This ring surrounds the propeller of an underwater thruster that runs both ways. Axial positions count from the hub's front face, plus aft.

- Propeller: 79.5 mm tip diameter, tips sweeping from +6 to +18. It is nylon and swells slightly in water. Keep at least 1 mm of running gap.
- Four flat bars lie outside it, 90° apart, with their inner faces 45 mm from the axis. Each has clearance holes at −3 and +22 for M4 × 8 screws, whose tips reach a radius of 40 mm.
- Vehicle brackets use the bars ahead of −12.
- A guard may be added later with four M3 screws, ahead of the blades and between the bars.
- The duct takes part of the 79 N thrust and ties the bars together.
- Sea water; make 1,000 a year.

The bars fix the outside at 90 mm. An 82 mm bore leaves 1.25 mm round the propeller and a 4 mm wall, which gives each M4 screw four millimetres of thread. A thinner wall would need bosses.

Thick 6061-T6 tube is turned to size, then drilled and tapped in an indexing jig and anodised. The screw holes go right through. The tips stand 1 mm into the bore, but at least 2 mm fore and aft of the swept blade tips.

The duct runs from −10 to +32, 42 mm long. Water enters from either end, so both mouths have the same 3.5 mm inner radius. The front screws sit 7 mm from the edge, in full wall.

Four M3 holes for the guard lie 5 mm from the front edge, midway between the bars. Their edge lies just where the rounded lip ends.

The model, in OpenSCAD:

```openscad
// Duct. Its front edge, 10 ahead of the hub's front face, is at z = 0, and z runs aft.
//
// LENGTH and the stations (*_AT) count from the thruster's nose, 126 ahead of the hub's front face.

$fn = 96;

LENGTH = 158;
EDGE = 0.3;  // broken edges
DUCT_D = 90;
DUCT_BORE = 82;
DUCT_L = 42;
LIP_R = 3.5;
GUARD_HOLE = 3;  // spare M3 holes midway between the bars
GUARD_HOLE_IN = 5;
GUARD_HOLES = 4;
DUCT_AT = LENGTH - DUCT_L;
BARS = 4;
BAR_ANGLE = 45;
FRAME_SCREW = 4;
DUCT_SCREWS_AT = [123, 148];
BAR_ANGLES = [for (k = [0 : BARS - 1]) BAR_ANGLE + 360 / BARS * k];
eps = 0.01;

// Points of a quarter circle around c, counterclockwise from angle start.
function quarter(c, r, start, steps = 12) =
    [for (i = [0 : steps]) c + r * [cos(start + 90 * i / steps), sin(start + 90 * i / steps)]];

// Puts children on a round piece, facing outward.
module radial(r, angle, z)
    rotate([0, 0, angle]) translate([r, 0, z]) rotate([0, 90, 0]) children();

// A hole down along -z from the origin.
module hole(d, depth)
    translate([0, 0, -depth]) cylinder(d = d, h = depth + 1);

// The half section of the ring, with round lips inside and broken edges outside.
module duct_section() {
    lip_x = DUCT_BORE / 2 + LIP_R;
    outer = DUCT_D / 2;
    polygon(concat(
        quarter([lip_x, LIP_R], LIP_R, 180),
        [
            [outer - EDGE / 2, 0],
            [outer, EDGE / 2],
            [outer, DUCT_L - EDGE / 2],
            [outer - EDGE / 2, DUCT_L]
        ],
        quarter([lip_x, DUCT_L - LIP_R], LIP_R, 90)
    ));
}

module duct() {
    difference() {
        rotate_extrude($fn = 192) duct_section();

        for (angle = BAR_ANGLES, at = DUCT_SCREWS_AT)
            radial(DUCT_D / 2, angle, at - DUCT_AT)
                hole(FRAME_SCREW, DUCT_D - DUCT_BORE);

        for (k = [0 : GUARD_HOLES - 1])
            radial(DUCT_D / 2, 360 / GUARD_HOLES * k, GUARD_HOLE_IN) {
                hole(GUARD_HOLE, DUCT_D - DUCT_BORE);
                translate([0, 0, -EDGE])
                    cylinder(r1 = GUARD_HOLE / 2, r2 = GUARD_HOLE / 2 + EDGE + eps, h = EDGE + eps);
            }
    }
}

duct();
```
